Design the centre section of a micro servo's case, which holds motor, sensor and gear pin in line. Datum: middle of its lower joint, z up, x toward the lead.

- Joints at z 0 and 11.2, with covers that measure 22.8 x 12.2 mm there. The top cover's inner faces are at x ±10.4, y ±5.1.
- Motor, pressed in from below: x -6.2, 10 mm across, 8 mm over flats facing ±x, front at z 10.1, nose 3.6 x 1 mm.
- Potentiometer, likewise: axis x 5.4, body 9.4 mm wide from x -0.5 to 10, top at z 10.1, its two corners toward the lead cut by 2.2 mm at 45°, its top relieved 3.5 mm across and 2.2 mm deep round the pin's axis, shaft collar 2.1 mm, two tabs 2.4 x 0.9 mm at y ±4.15.
- Steel pin, 1.2 x 12 mm: x -0.6, foot at z 9.2, upper end held in the top cover.
- Gear A on the pin: 9.6 mm across, underside z 11.35, gate mark at 2.8 mm radius. Gear B on the potentiometer's shaft: underside z 12.5.
- Four 1 mm screws at (±10, ±4.7).

Pin and shaft push sideways with up to 30 N. Dry, 0 to 55 °C. 1,000,000 a year.

Everything hangs from one deck, so I make a box open at the bottom with a 1.1 mm deck on top. It is injection moulded in ABS, with 1.1 mm walls, 0.95 mm where the motor's round sides cut in, and 0.5° of draft so that it leaves the core. The draft brings its top to 22.6 x 12.0 mm, so the top cover overhangs it by 0.1 mm all round.

Bought parts vary, so their seats have crush ribs. Six ribs leave 3.5 mm for the 3.6 mm nose, and ribs at each tab's ends grip it by 0.1 mm. Two ribs beside the motor hold its inner flat.

The pin is pressed into a six-sided seat, 1.16 mm across flats and 2.1 mm deep. Its boss reaches below the deck, because 1.1 mm of deck alone would hold the pin poorly against the side load.

Gear B rests on a horseshoe 1.25 mm high. It is open toward the pin, since gear A's rim passes 1.2 mm from the potentiometer's axis. A groove 0.2 mm deep clears gear A's gate mark. Lips 0.8 mm high set the top cover with 0.05 mm of play.

CAD program (build123d, mm):

```python
"""Middle case. z = 0 is its joint with the bottom cover; the gear deck is on top.

DECK_Z, JOINT_Z, PIN_Z, A_Z and B_Z count from the servo's base, 4.8 mm below that joint.
"""

import math
from collections import namedtuple
from build123d import *

LENGTH = 22.8  # at the lower joint; suits the 9 g micro servo bay
WIDTH = 12.2
CORNER_R = 0.6
INNER_R = 0.25
DRAFT = 0.5
WALL = 1
MIDDLE_WALL = 1.1
JOINT_Z = 4.8  # bottom cover to middle case
DECK_Z = 16  # middle case to top cover
DECK_T = 1.1
PILOT_PLAY = 0.05
PILOT_T = 0.8
PILOT_H = 0.8
PILOT_LEAD = 0.3
END_LIP_L = 5
END_LIP_T = 1.2
SIDE_LIP_L = 1.6
SIDE_LIP_X = 7.6
SCREW_INSET = 1.4
SCREW_CLEAR_D = 1.3
POST_R = 1.4
POST_SLIT_W = 1.1
SCREW_X = LENGTH / 2 - SCREW_INSET
SCREW_Y = WIDTH / 2 - SCREW_INSET
CORNERS = [(sx, sy) for sx in (1, -1) for sy in (1, -1)]
SCREWS = [(sx * SCREW_X, sy * SCREW_Y) for sx, sy in CORNERS]
Mesh = namedtuple("Mesh", "module pinion wheel angle thickness pinion_addendum wheel_addendum clearance backlash")
MESH_A = Mesh(0.2, 9, 47, 20, 2.2, 1.5, 0.55, 0.35, 0.4)  # motor to gear A; sets the motor's distance from the pin
MESH_OUT = Mesh(0.4, 7, 23, 25, 1.8, 1.15, 0.65, 0.15, 0.08)
OUTPUT_X = LENGTH / 2 - 6
PIN_X = OUTPUT_X - MESH_OUT.module * (MESH_OUT.pinion + MESH_OUT.wheel) / 2
MOTOR_X = PIN_X - MESH_A.module * (MESH_A.pinion + MESH_A.wheel) / 2
BORE_PLAY = 0.05
BORE_LEAD = 0.3
FLOAT = 0.05  # at each thrust face
WHEEL_GAP = 0.25  # between one wheel and the next above it
GEAR_GATE_R = 2.8  # the gate lies sunk in the wheel's underside
GATE_GROOVE = (1.2, 0.2)  # in the deck, under the path of gear A's gate
THRUST_D = 2.6
THRUST_H = 0.1
B_THRUST_R = 2.1  # a horseshoe on the deck carries gear B, and backs the potentiometer's shaft against the tooth forces
B_THRUST_ANGLE = 120
A_FACE = 0.9
A_Z = DECK_Z + THRUST_H + FLOAT
B_Z = A_Z + A_FACE + WHEEL_GAP
CRUSH = 0.1  # across the crush ribs that grip the motor's nose and the potentiometer's tabs
CRUSH_RIB_R = 0.25
CRUSH_ROOM = 0.1  # across the seat beside the ribs
NOSE_RIBS = 6
PIN_D = 1.2
PIN_Z = 14
PIN_PRESS = 0.04  # across the flats of its six-sided seat in the deck
PIN_BOSS_D = 3.1
PIN_FLOOR = 1.1
MOTOR_D = 10
MOTOR_ROOM = 0.3  # across the pocket's mouth
MOTOR_FLATS = 8
MOTOR_NOSE_D = 3.6
RIB_T = 1.2  # two ribs hold the inner flat
RIB_Y = 2.5
RIB_PLAY = 0.06
MOTOR_POSTS = [Pos(-SCREW_X, y) * Rot(0, 0, math.degrees(math.atan2(-y, MOTOR_X + SCREW_X))) for y in (SCREW_Y, -SCREW_Y)]  # each faces the motor
POT_TAB = (2.4, 0.9)
POT_TAB_Y = 4.15
POT_COLLAR_D = 2.1
POT_BUSH_D = POT_COLLAR_D + BORE_PLAY
UP = (Align.CENTER, Align.CENTER, Align.MIN)
DOWN = (Align.CENTER, Align.CENTER, Align.MAX)


def drawn_in(height):
    """How far a drafted wall leans in over that height."""
    return height * math.tan(math.radians(DRAFT))


def polar(radius, degrees):
    return (radius * math.cos(math.radians(degrees)), radius * math.sin(math.radians(degrees)))


def case_outline(inset=0):
    with BuildSketch(mode=Mode.PRIVATE) as outline:
        RectangleRounded(LENGTH - 2 * inset, WIDTH - 2 * inset, CORNER_R)
    return outline.sketch


def corner_blocks(radius):
    """Four blocks that fill the corners, each rounded about its screw."""
    with BuildSketch(mode=Mode.PRIVATE) as blocks:
        with Locations(*[(sx * (SCREW_X + radius), sy * (SCREW_Y + radius)) for sx, sy in CORNERS]):
            RectangleRounded(4 * radius, 4 * radius, radius)
    return blocks.sketch


def case_room(wall=WALL, post_r=POST_R):
    """The room inside the walls, between the four screw posts."""
    posts = corner_blocks(post_r)
    with BuildSketch(mode=Mode.PRIVATE) as room:
        Rectangle(LENGTH - 2 * wall, WIDTH - 2 * wall)
        add(posts, mode=Mode.SUBTRACT)
    return room.sketch


def motor_pocket():
    with BuildSketch(mode=Mode.PRIVATE) as pocket:
        with Locations((MOTOR_X, 0)):
            Circle((MOTOR_D + MOTOR_ROOM) / 2)
            Rectangle(MOTOR_FLATS + MOTOR_ROOM, WIDTH, mode=Mode.INTERSECT)
    return pocket.sketch


def post_slit():
    with BuildSketch(mode=Mode.PRIVATE) as slit:
        Rectangle(POST_R, POST_SLIT_W, align=(Align.MIN, Align.CENTER))
    return slit.sketch


def drafted(outline, z, height, end_r=0):
    """A prism on that outline from z, up or down, whose sides lean in by the draft; end_r rounds its far end."""
    start = Plane((0, 0, z), z_dir=(0, 0, math.copysign(1, height)))
    with BuildPart(mode=Mode.PRIVATE) as prism:
        extrude(Pos(0, 0, z) * outline, amount=abs(height), dir=start.z_dir)
        draft(prism.faces().filter_by(Plane.XY, reverse=True), start, DRAFT)
        if end_r:
            fillet(prism.edges().group_by(Axis.Z)[-1 if height > 0 else 0], end_r)
    return prism.part


def sector(inner, outer, start, end):
    """A piece of a ring about the origin, between two angles."""
    middle = (start + end) / 2
    with BuildSketch(mode=Mode.PRIVATE) as piece:
        with BuildLine():
            ThreePointArc(*[polar(outer, a) for a in (start, middle, end)])
            Line(polar(outer, end), polar(inner, end))
            ThreePointArc(*[polar(inner, a) for a in (end, middle, start)])
            Line(polar(inner, start), polar(outer, start))
        make_face()
    return piece.sketch


def lead_in(diameter, size, direction=1, mode=Mode.SUBTRACT):
    """Chamfers the mouth of a hole that runs up (1) or down (-1) from the present locations."""
    wide, narrow = diameter / 2 + size / 2, diameter / 2
    if direction > 0:
        Cone(wide, narrow, size, align=UP, mode=mode)
    else:
        Cone(narrow, wide, size, align=DOWN, mode=mode)


height = DECK_Z - JOINT_Z
under = height - DECK_T
pin_foot = PIN_Z - JOINT_Z
rib_x = MOTOR_X + MOTOR_FLATS / 2 + RIB_PLAY + RIB_T / 2
inner_x, inner_y = LENGTH / 2 - WALL - PILOT_PLAY, WIDTH / 2 - WALL - PILOT_PLAY
with BuildPart() as case:
    extrude(case_outline(), amount=height, taper=DRAFT)
    # lips that set the top cover
    with BuildSketch(Plane.XY.offset(height)):
        with GridLocations(2 * inner_x - END_LIP_T, 0, 2, 1):
            Rectangle(END_LIP_T, END_LIP_L)
        with GridLocations(2 * SIDE_LIP_X, 2 * inner_y - PILOT_T, 2, 2):
            Rectangle(SIDE_LIP_L, PILOT_T)
    extrude(amount=PILOT_H)
    tops = case.edges().group_by(Axis.Z)[-1]
    chamfer([e for e in tops if abs(e.center().X) > inner_x - 0.1 or abs(e.center().Y) > inner_y - 0.1], PILOT_LEAD)
    add(drafted(case_room(MIDDLE_WALL), 0, under, INNER_R), mode=Mode.SUBTRACT)
    add(drafted(motor_pocket(), 0, under), mode=Mode.SUBTRACT)
    # ribs beside the motor
    with BuildSketch(mode=Mode.PRIVATE) as rib:
        Rectangle(RIB_T, (WIDTH - WALL) / 2 - RIB_Y)
    with Locations((rib_x, 0)):
        with GridLocations(0, (WIDTH - WALL) / 2 + RIB_Y, 1, 2):
            add(drafted(rib.sketch, under, -under))
    # six-sided seat into which the gear pin is pressed
    with Locations((PIN_X, 0, height)):
        Cylinder(PIN_BOSS_D / 2, height - pin_foot + PIN_FLOOR, align=DOWN)
    with Locations((PIN_X, 0, height + THRUST_H)):
        Cylinder(THRUST_D / 2, THRUST_H, align=DOWN)
        lead_in(PIN_D - PIN_PRESS, BORE_LEAD, -1)
    with BuildSketch(Plane.XY.offset(pin_foot)):
        with Locations((PIN_X, 0)):
            RegularPolygon((PIN_D - PIN_PRESS) / 2, 6, major_radius=False)
    extrude(amount=height + THRUST_H - pin_foot, mode=Mode.SUBTRACT)
    # groove under gear A's gate, thrust face under gear B
    with BuildSketch(Plane.XY.offset(height)):
        with Locations((PIN_X, 0)):
            Circle(GEAR_GATE_R + GATE_GROOVE[0] / 2)
            Circle(GEAR_GATE_R - GATE_GROOVE[0] / 2, mode=Mode.SUBTRACT)
    extrude(amount=-GATE_GROOVE[1], mode=Mode.SUBTRACT)
    horseshoe = sector(POT_BUSH_D / 2, B_THRUST_R, -B_THRUST_ANGLE, B_THRUST_ANGLE)
    extrude(Pos(OUTPUT_X, 0, height) * horseshoe, amount=B_Z - FLOAT - DECK_Z, dir=(0, 0, 1))
    # bush of the potentiometer's shaft; ribbed seats of its tabs and of the motor's nose
    with BuildSketch(Plane.XY.offset(under)):
        with Locations((OUTPUT_X, 0)):
            Circle(POT_BUSH_D / 2)
            with GridLocations(0, 2 * POT_TAB_Y, 1, 2):
                Rectangle(POT_TAB[0] + CRUSH_ROOM, POT_TAB[1] + CRUSH_ROOM)
            with GridLocations(POT_TAB[0] - CRUSH + 2 * CRUSH_RIB_R, 2 * POT_TAB_Y, 2, 2):
                Circle(CRUSH_RIB_R, mode=Mode.SUBTRACT)
        with Locations((MOTOR_X, 0)):
            Circle((MOTOR_NOSE_D + CRUSH_ROOM) / 2)
            with PolarLocations((MOTOR_NOSE_D - CRUSH) / 2 + CRUSH_RIB_R, NOSE_RIBS):
                Circle(CRUSH_RIB_R, mode=Mode.SUBTRACT)
    extrude(amount=DECK_T, mode=Mode.SUBTRACT)
    for x, diameter in ((MOTOR_X, MOTOR_NOSE_D - CRUSH), (OUTPUT_X, POT_BUSH_D)):
        with Locations((x, 0, under)):
            lead_in(diameter, BORE_LEAD)
    # screw holes; the two beside the motor are open to its pocket
    with Locations(*SCREWS):
        Cone(SCREW_CLEAR_D / 2, SCREW_CLEAR_D / 2 - drawn_in(height), height, align=UP, mode=Mode.SUBTRACT)
    with Locations(*MOTOR_POSTS):
        add(drafted(post_slit(), 0, under), mode=Mode.SUBTRACT)

result = case.part
```
